Inside a manipulator's wrist a short hydraulic cylinder works the claw, and this is its piston. The steel bore is 42 mm wide and 50.5 mm long from its flat floor to the gland, the travel is 34 mm, and oil at 21 MPa acts on either side; at the floor it enters through a 3 mm hole in the bore's very corner. The 18 mm rod comes from the gland's side and ends in an M14 × 1.5 stud, 15.5 mm long. Thirty a year, always in oil.

Bore and travel leave 16.5 mm for the piston. A seal and a separate guide band hardly fit in that, so the piston guides itself: it is phosphor bronze, which runs on steel, turned to 41.94 mm. One double-acting seal lies in a groove 3.2 mm wide.

At the floor a flat piston would cover the oil hole. A boss of 26 mm, 5 mm high, touches first and keeps a ring of room open in the corner. Two flats, 24 mm apart, make the boss the spanner's grip too.

The piston screws onto the stud through its whole length. It pulls with 1131 mm² × 21 MPa, or about 23.7 kN. Over about 11.5 mm of full thread, with half the metal carrying, that is 94 MPa in shear. At the rod's end the thread opens into a relief 3 mm deep, where an O-ring keeps oil from creeping along it.

The part in FreeCAD (millimetres):

```python
"""Claw piston."""

import FreeCAD as App
import Part
from FreeCAD import Vector

STUD_RELIEF = 3  # behind a rod's thread
SMALL_THREAD = 14
CLAW_BORE = 42
CLAW_PISTON_L = 16.5


def spin(*section):
    """Revolves a section of (diameter, z) points about Z."""
    points = [Vector(d / 2, 0, z) for d, z in section]
    face = Part.Face(Part.makePolygon(points + points[:1]))
    return face.revolve(Vector(0, 0, 0), Vector(0, 0, 1), 360)


def groove(d, floor, start, end):
    """The four section points of a groove in a diameter d."""
    return [(d, start), (floor, start), (floor, end), (d, end)]


bore = CLAW_BORE
length = CLAW_PISTON_L
thread = SMALL_THREAD
boss = 26
play = 0.06

d, seal = bore - play, 8
grooves = groove(d, bore - 7.5, seal, seal + 3.2)
body = spin((thread, 0), (boss, 0), (boss, 5), (d - 1, 5), (d, 5.5), *grooves, (d, length - 0.5), (d - 1, length),
            (thread + 0.8, length), (thread + 0.2, length - 0.5), (thread + 0.2, length - STUD_RELIEF), (thread, length - STUD_RELIEF))
for y in (-boss, boss / 2 - 1):  # spanner flats
    body = body.cut(Part.makeBox(2 * boss, boss / 2 + 1, 5, Vector(-boss, y, 0)))

result = body.removeSplitter()
Part.show(result)
```
